An indoor robot's left drive wheel needs a sprung arm that carries its gear motor; 300 a year.

Datum: where the wheel's axis meets the gearhead's mounting face. x points outward, y to the rear, z up.
- Gearhead: 80 square, inboard of the face, four M5 on a 94 circle at 45 degrees.
- Outboard, a bearing housing with a 40 mm spigot and four M5 screws on a 55 circle.
- Hinge along x at y -180, z 14.5, with a 10 mm pin in two pressed bushes of 12 mm outside. The arm measures 56 over the bush seats, centred on x -22. Swing: 3 degrees each way.
- A spring of 25 mm outside presses down at x 24, y 64, z 47.5 with 83 N when level, and 28 to 138 N over the swing, round a fixed M8 bolt.
- The tyre, 127 in diameter, starts at x 37.
- The floor plate's top is at z -6.5. Its window reaches 47 fore and aft.
- Tyre loads: 147 N upward at x 53, or 222 N at the upper end of the swing; 100 N sideways at the ground.

One plate can join motor, hinge and spring if it is folded. I cut it from 6 mm S355MC steel and bend it to a hook: a long main wall on the gearhead's face, a cross wall in front, and a short second ear for the hinge. The two ears spread the wheel's sideways load over 56 mm.

The outer bush seat is the weak place. The wall is 28 high there and the seat takes 12 of it, so 100 N x 180 mm / 96 mm³ gives 188 MPa. Twist adds to that: 100 N x 78 mm + 147 N x 50 mm - 83 N x 21 mm is 13.4 N m, or about 104 MPa of shear in the two strips of 8 by 6 beside the seat. Together they count as 260 MPa with the arm level, and 285 at the upper end of the swing, where the twist is 16.0 N m. Mild steel, with a yield of 235, would miss that by 50. That is why I chose S355MC: its yield of 355 is 1.25 times the highest stress. The seat still needs a test.

Round the gearhead the plate is 84 high and long, which leaves 5 to the window's edge fore and aft. A tab bent outward makes the spring's seat and stops 1 short of the tyre. Its slot, 16 by 11, lets the seat swing past the fixed bolt. A relief cut separates this bend from the main wall.

The bush seats are drilled and reamed in line after bending. Then the arm is zinc-plated.

The part in CadQuery (millimetres):

```python
"""Left swing arm. The origin lies on the floor, in the robot's middle: the brief's datum is at x 135, y 0, z 63.5 here."""

import cadquery as cq

RAIL_Y = 64
WHEEL_D = 127
AXLE_Z = WHEEL_D / 2
GEAR_X = 135
GEAR_SIDE = 80
GEAR_PCD = 94
HOUSING_SPIGOT = 40
HOUSING_PCD = 55
SWING_T = 6  # S355MC: mild steel would yield at the outer bush seat
SWING_IN = 85
SWING_FRONT = -204
SWING_NECK = 14
PIVOT_Y = -180
PIVOT_Z = 78
BUSH_OD = 12
SPRING_X = 159
SEAT_Z = 105
SEAT_SLOT = (16, 11)
CLEAR = {3: 3.4, 4: 4.5, 5: 5.5, 6: 6.6, 8: 9}  # clearance holes, ISO 273


def make_left_swing_arm():
    t, half = SWING_T, GEAR_SIDE / 2 + 2
    main, ear, front, neck = GEAR_X, SWING_IN, SWING_FRONT, SWING_NECK
    near, far, bend, eye = RAIL_Y - 15, RAIL_Y + 15, SEAT_Z - t, PIVOT_Y + neck + t
    through = 2 * GEAR_X

    side = (
        cq.Workplane("YZ")
        .polyline([
            (front - t, PIVOT_Z - neck), (eye, PIVOT_Z - neck), (-half, PIVOT_Z - neck + 4),
            (-half, AXLE_Z - half), (half, AXLE_Z - half), (half, PIVOT_Z - 5),
            (far, PIVOT_Z), (far, bend), (half, bend), (half, AXLE_Z + half),
            (-half, AXLE_Z + half), (eye, PIVOT_Z + neck), (front - t, PIVOT_Z + neck),
        ])
        .close()
        .extrude(through)
        .edges("|X")
        .filter(lambda e: e.Center().y > front and abs(e.Center().z - bend) > 0.1)
        .fillet(4)
        .copyWorkplane(cq.Workplane("YZ"))
        .pushPoints([((half + near) / 2, bend)])  # bend relief
        .slot2D(3 * t, near - half, 90)
        .cutBlind(through)
        .pushPoints([(PIVOT_Y, PIVOT_Z)])
        .circle(BUSH_OD / 2)
        .cutBlind(through)
        .copyWorkplane(cq.Workplane("YZ", origin=(0, 0, AXLE_Z)))
        .circle(HOUSING_SPIGOT / 2)
        .cutBlind(through)
        .polarArray(GEAR_PCD / 2, 45, 360, 4)
        .circle(CLEAR[5] / 2)
        .cutBlind(through)
        .polarArray(HOUSING_PCD / 2, 0, 360, 4)
        .circle(2.5)
        .cutBlind(through)
    )

    # the sheet, bent round the front, with an inside radius of its thickness
    arm = (
        cq.Workplane("XY")
        .moveTo(main + t, far + 1)
        .vLineTo(front + 2 * t)
        .tangentArcPoint((-2 * t, -2 * t))
        .hLineTo(ear + 2 * t)
        .tangentArcPoint((-2 * t, 2 * t))
        .vLineTo(PIVOT_Y + neck)
        .hLine(t)
        .vLineTo(front + 2 * t)
        .tangentArcPoint((t, -t))
        .hLineTo(main - t)
        .tangentArcPoint((t, t))
        .vLineTo(far + 1)
        .close()
        .extrude(2 * AXLE_Z)
        .intersect(side)
    )

    # the spring's seat, bent outwards
    seat = (
        cq.Workplane("XZ", origin=(0, far, 0))
        .moveTo(main, bend - 1)
        .vLineTo(bend)
        .tangentArcPoint((2 * t, 2 * t))
        .hLineTo(SPRING_X + 12)
        .vLine(-t)
        .hLineTo(main + 2 * t)
        .tangentArcPoint((-t, -t))
        .vLineTo(bend - 1)
        .close()
        .extrude(far - near)
        .edges("|Z and >X")
        .fillet(6)
        .copyWorkplane(cq.Workplane("XY", origin=(SPRING_X, RAIL_Y, SEAT_Z)))
        .slot2D(*SEAT_SLOT, 90)  # passes the spring's guide bolt
        .cutBlind(t)
    )
    return arm.union(seat)


result = make_left_swing_arm()
```
